The underside and rear wall of an air box on a motor, 400 a year, are measured from the point where the fan's axis crosses the shaft's. The motor body is 190 square with 31 mm corner channels; the box is 150 along the shaft, takes a 145.8 × 205.8 fan panel whose outer face stands at 177.5, and lets the air out on the side away from the fan. The part joins a matching upper half, two M5 screws into the body's underside, 30 toward the fan and 55 either way along the shaft, through spacers with 7.5 shanks, and a far-side cover, whose face stands 73.5 beyond the shaft and reaches 107.5 below it, with two M4 nuts of 7.9 diameter, 55 either way along the shaft and 100.5 below it; a mains plug with a 13.6 neck and two M3 screws 35 apart, one above the other, sits in the rear wall, 162 toward the fan and 75 down. A bracket for one of the panel's screws is plug-welded inside the same wall, 158 to 176 toward the fan and 74 to 94 up. A rubber trim with a 2 mm back closes the gap between the wall's edge and the body's face toward the fan.

One sheet of 1.5 mm DC01, laser-cut and bent, makes the bottom and the rear wall; the upper half brings the other two sides, and the pair is welded along the corners. The bottom's outer face lies 105 from the axis, which leaves 8.5 under the body for air.

The wall starts 41 toward the fan, and the box's end is open on the far side of that line, so the air has to pass round the body before it escapes. Its edge clears the body's top and underside by 0.8 and reaches into the corner channels to 67; toward the fan it stands 1.7 off the body, so that the trim's 2 mm back is squeezed by 0.3.

At the far edge the sheet slopes outward at 45° to 111.5 and folds back as a flange for the cover's screws. Without that rise the nuts, which reach 104.5, would hit the sheet's inner face at 103.5. The wall has holes for plug, nuts, an M4 earth stud and two plug welds. Two 10 × 5.5 slots lie in the bottom.

The part in FreeCAD (millimetres):

```python
"""Lower shroud, drawn upside down: x runs toward the fan, y to the front and z down."""

import math
import FreeCAD as App
import Part
from FreeCAD import Vector

HOUSING_W = 190
FLAT = HOUSING_W / 2
SHEET, BEND_R = 1.5, 2
SHROUD_L = 150
SHROUD_TOP = 105
SHROUD_END = 187
WALL_START, WALL_CLEAR, TONGUE, TONGUE_R, TRIM_EDGE = 41, 0.8, 67, 6, 96.7
HOOK_X = -75
HOOK_CREST = 111.5
HOOK_SLOPE = 45
HOOK_END = 96
HOOK_SCREW_Z = 100.5
BOTTOM_HOOK_SCREWS = (-55, 55)
SLOT_X, SLOT_PITCH, SLOT_L, SLOT_W = 88, 111, 10, 5.5
PLUG_WELDS, PLUG_WELD_D = [(170, -79), (164, -88)], 3
CLAMP_PITCH, CLAMP_UNDER_X = (110, 60), 30  # four screws into the housing's far side and two into its underside
CLAMP_SPACER = (6, 7.5, 11)  # self-clinching: bore, which takes up the scatter of the bends, shank and body
PLUG_SPOT = (162, -75)
PLUG_PITCH = 35
PLUG_HOLE_D = 14
STUD_SPOT = (132, -68)
STUD_D = 4
CLEAR = {2: 2.4, 2.5: 2.9, 3: 3.4, 4: 4.5, 5: 5.5, 6: 6.6}
CLINCH = {3: (4.2, 6.3, 1.5), 4: (5.4, 7.9, 2)}  # hole, body, height
X, Y, Z = Vector(1, 0, 0), Vector(0, 1, 0), Vector(0, 0, 1)


def outline(points):
    """The face within a polygon."""
    return Part.Face(Part.makePolygon(points + points[:1]))


CLAMP_UNDER_SPOTS = [(CLAMP_UNDER_X, side * CLAMP_PITCH[0] / 2) for side in (-1, 1)]
HALF, OUTER_R, MIDDLE_R = SHROUD_L / 2, BEND_R + SHEET, BEND_R + SHEET / 2
SHROUD_INSIDE, FAR_WALL = SHROUD_TOP - SHEET, HOOK_X + SHEET
HOOK_APEX = HOOK_CREST - OUTER_R + MIDDLE_R * math.tan(math.radians(45 + HOOK_SLOPE / 2))
HOOK_KNEE = HOOK_X + SHEET / 2 + (HOOK_APEX - SHROUD_TOP + SHEET / 2) / math.tan(math.radians(HOOK_SLOPE))
TOP_EDGE = HOOK_KNEE + MIDDLE_R * math.tan(math.radians(HOOK_SLOPE / 2))
HOOK_LINE = [(TOP_EDGE + 5, SHROUD_TOP - SHEET / 2), (HOOK_KNEE, SHROUD_TOP - SHEET / 2), (HOOK_X + SHEET / 2, HOOK_APEX), (HOOK_X + SHEET / 2, HOOK_END)]
WALL_EDGE = [(WALL_START, FLAT + WALL_CLEAR), (TONGUE, FLAT + WALL_CLEAR), (TONGUE, TONGUE), (TRIM_EDGE, TONGUE)]
TOP_RELIEF = [(WALL_START - SHEET, -HALF), (WALL_START - SHEET, -HALF + OUTER_R + 1), (WALL_START, -HALF + OUTER_R + 1)]
SLOT_SPOTS = [(SLOT_X, -SLOT_PITCH / 2), (SLOT_X, SLOT_PITCH / 2)]
PLUG_SCREW_Z = [PLUG_SPOT[1] - PLUG_PITCH / 2, PLUG_SPOT[1] + PLUG_PITCH / 2]


def strip(line, normal):
    """The section of bent sheet about its middle line."""
    edges, starts, ends = [], [], []
    for side in (-SHEET / 2, SHEET / 2):
        start = line[0] + normal.cross((line[1] - line[0]).normalize()) * side
        starts.append(start)
        for before, corner, after in zip(line, line[1:], line[2:]):
            u, v = (corner - before).normalize(), (after - corner).normalize()
            turn = u.getAngle(v)
            setback = MIDDLE_R * math.tan(turn / 2)
            outward = (u - v).normalize()
            centre = corner - outward * (MIDDLE_R / math.cos(turn / 2))
            r = MIDDLE_R + math.copysign(side, side * normal.cross(u).dot(outward))
            bend_start = corner - u * setback + normal.cross(u) * side
            bend_end = corner + v * setback + normal.cross(v) * side
            edges.append(Part.LineSegment(start, bend_start).toShape())
            edges.append(Part.Arc(bend_start, centre + outward * r, bend_end).toShape())
            start = bend_end
        end = line[-1] + normal.cross((line[-1] - line[-2]).normalize()) * side
        edges.append(Part.LineSegment(start, end).toShape())
        ends.append(end)
    edges.append(Part.LineSegment(*starts).toShape())
    edges.append(Part.LineSegment(*ends).toShape())
    return Part.Face(Part.Wire(Part.sortEdges(edges)[0]))


def slot(x, y):
    """A slot along x, through the bottom."""
    r, reach, z = SLOT_W / 2, (SLOT_L - SLOT_W) / 2, SHROUD_INSIDE
    a, b = Vector(x - reach, y - r, z), Vector(x + reach, y - r, z)
    c, d = Vector(x + reach, y + r, z), Vector(x - reach, y + r, z)
    wire = Part.Wire([
        Part.LineSegment(a, b).toShape(),
        Part.Arc(b, Vector(x + SLOT_L / 2, y, z), c).toShape(),
        Part.LineSegment(c, d).toShape(),
        Part.Arc(d, Vector(x - SLOT_L / 2, y, z), a).toShape(),
    ])
    return Part.Face(wire).extrude(Z * SHEET)


wall_top = SHROUD_TOP - OUTER_R

# bottom, which lies on top as drawn
bottom_points = [(TOP_EDGE, -HALF), *TOP_RELIEF, (WALL_START, -HALF + OUTER_R), (SHROUD_END, -HALF + OUTER_R), (SHROUD_END, HALF), (TOP_EDGE, HALF)]
bottom = outline([Vector(x, y, SHROUD_INSIDE) for x, y in bottom_points]).extrude(Z * SHEET)
hook = strip([Vector(x, -HALF, z) for x, z in HOOK_LINE], Y).extrude(Y * SHROUD_L)

# end wall, cut to the housing's corner channels
bend_line = [(-HALF + 5, SHROUD_TOP - SHEET / 2), (-HALF + SHEET / 2, SHROUD_TOP - SHEET / 2), (-HALF + SHEET / 2, wall_top - 1)]
bend = strip([Vector(WALL_START, y, z) for y, z in bend_line], X).extrude(X * (SHROUD_END - WALL_START))
lower_edge = [(x, -z) for x, z in WALL_EDGE[::-1]]
wall_points = [(WALL_START, wall_top), *WALL_EDGE, *lower_edge, (WALL_START, -SHROUD_INSIDE), (SHROUD_END, -SHROUD_INSIDE), (SHROUD_END, wall_top)]
wall = outline([Vector(x, -HALF, z) for x, z in wall_points]).extrude(Y * SHEET)
tongue_corners = [e for e in wall.Edges if abs(e.CenterOfMass.x - TONGUE) < 0.01 and abs(abs(e.CenterOfMass.z) - TONGUE) < 0.01]
wall = wall.makeFillet(TONGUE_R, tongue_corners)

part = bottom.multiFuse([hook, bend, wall]).removeSplitter()

cutters = [slot(x, y) for x, y in SLOT_SPOTS]

# top holes
for x, y in CLAMP_UNDER_SPOTS:
    cutters.append(Part.makeCylinder(CLAMP_SPACER[1] / 2, SHEET, Vector(x, y, SHROUD_INSIDE), Z))

# wall holes
wall_holes = [
    (PLUG_WELD_D, PLUG_WELDS),
    (PLUG_HOLE_D, [(PLUG_SPOT[0], -PLUG_SPOT[1])]),
    (CLINCH[3][0], [(PLUG_SPOT[0], -z) for z in PLUG_SCREW_Z]),
    (STUD_D, [(STUD_SPOT[0], -STUD_SPOT[1])]),
]
for d, spots in wall_holes:
    for x, z in spots:
        cutters.append(Part.makeCylinder(d / 2, SHEET, Vector(x, -HALF, z), Y))

# hook holes
for y in BOTTOM_HOOK_SCREWS:
    cutters.append(Part.makeCylinder(CLEAR[4] / 2, SHEET, Vector(FAR_WALL, y, HOOK_SCREW_Z), -X))

result = part.cut(cutters).removeSplitter()
Part.show(result)
```
